- Base of a process module's frame; it joins the frame's sides to two floor rails. 360 a year, indoors.
- Origin: on the floor under the chamber's axis; front is -y. The top face is at z = 120.
- On top stand the frame's sides, 8 mm plate, along x = -270 and x = 319, from y = -185 to 194.
- Underneath run two 50.8 wide rails at x = ±305, up to y = 180.
- A breaker box takes M6 screws at (-380, ±110). A generator rack takes M8 screws at (350, -38) and (400, -38).
- Hoses rise through it: 28 mm at (-140, -160) and (-188, -160), 8 mm at (-95, -160).
- An upright 44 mm vacuum tube at (0, 242) must be kept from swinging sideways.
- Seven cables cross at 40 mm pitch, y = -95 to 145, and are tied at x = ±170.
- Load: at most 950 kg, and 64 kN along each side if the pump's rotor seizes.

The right side stands over its rail, but the left one stands about 10 mm beside its own, so there a plate between them has to carry the 64 kN in its own plane. Over the 370 mm where rail and plate overlap, 6.35 mm gives 64,000 / (370 x 6.35) = 27 N/mm² in shear, which is easy for S235.

The plate is laser cut and folded into a channel 864 wide and 380 deep. It has to reach past the rails to carry breaker box and rack, so its ends are turned down 95 mm to stiffen them. They stop 25 mm above the floor. Mild steel welds readily to sides and rails.

A fork, 88 wide, grows out of the back edge. Its 44.2 slot holds the vacuum tube with 0.1 mm play a side, and is open at the back so that the tube can slide in. The M6 and M8 holes are tapped in the plate. Hoses get 32 and 22 mm holes, and each cable tie a pair of 7 mm holes.

CAD program (CadQuery, mm):

```python
"""Plinth."""

import cadquery as cq


def both(half, middle=0):
    return middle - half, middle + half


PLATE_6 = 6.35
KF_TUBE = 44
KF_WEB = 3.9
PLINTH_X, PLINTH_Y, PLINTH_Z = both(432), both(190), (25, 120)
COOLANT_INLETS, AIR_INLET = [(-140, -160), (-188, -160)], (-95, -160)
CABLE_LANES, TIE_X = range(-95, 150, 40), both(170)  # cables cross the plinth side by side
BACKING_Y = 173
VALVE_ARM = 65
FORELINE_VALVE_Y = BACKING_Y + KF_WEB + VALVE_ARM
AC_SCREWS = [(-380, y) for y in both(110)]
RACK_HEEL = (both(42, 375), (-60, 50))  # it bears on the plinth behind the screws
RACK_SCREWS = [(x, -38) for x in both(25, sum(RACK_HEEL[0]) / 2)]


def channel(width, length, height, r):
    """A block that starts at the plinth's lower edge, with its two top edges along y rounded."""
    return (
        cq.Workplane("XY", origin=(0, 0, PLINTH_Z[0]))
        .box(width, length, height, centered=(True, True, False))
        .edges("|Y and >Z")
        .fillet(r)
    )


def tie_holes(places):
    """A cable tie goes through each pair."""
    return [(x, y + side) for x, y in places for side in both(7)]


def foreline_fork():
    """It keeps the foreline, the upright vacuum tube, from swinging sideways."""
    y, slot = FORELINE_VALVE_Y, KF_TUBE + 0.2
    return (
        cq.Workplane("XY", origin=(0, 0, PLINTH_Z[1] - PLATE_6))
        .box(2 * KF_TUBE, y + KF_TUBE / 2, PLATE_6, centered=(True, False, False))
        .edges("|Z and >Y")
        .fillet(6)
        .cut(
            cq.Workplane("XY", origin=(0, 0, PLINTH_Z[1] - PLATE_6 - 1))
            .center(0, y + KF_TUBE / 2)
            .slot2D(KF_TUBE + slot, slot, 90)
            .extrude(PLATE_6 + 2)
        )
    )


width, length, height = (high - low for low, high in (PLINTH_X, PLINTH_Y, PLINTH_Z))
plinth = (
    channel(width, length, height, 8 + PLATE_6)
    .cut(channel(width - 2 * PLATE_6, length, height - PLATE_6, 8))
    .union(foreline_fork())
)

plinth = (
    plinth.copyWorkplane(cq.Workplane("XY", origin=(0, 0, PLINTH_Z[1])))
    .pushPoints(AC_SCREWS)
    .hole(6)
    .pushPoints(RACK_SCREWS)
    .hole(8)
    .pushPoints(COOLANT_INLETS)  # the hoses come up from under the raised floor
    .hole(32)
    .pushPoints([AIR_INLET])
    .hole(22)
    .pushPoints(tie_holes([(x, y) for x in TIE_X for y in CABLE_LANES]))
    .hole(7)
)

result = plinth
```
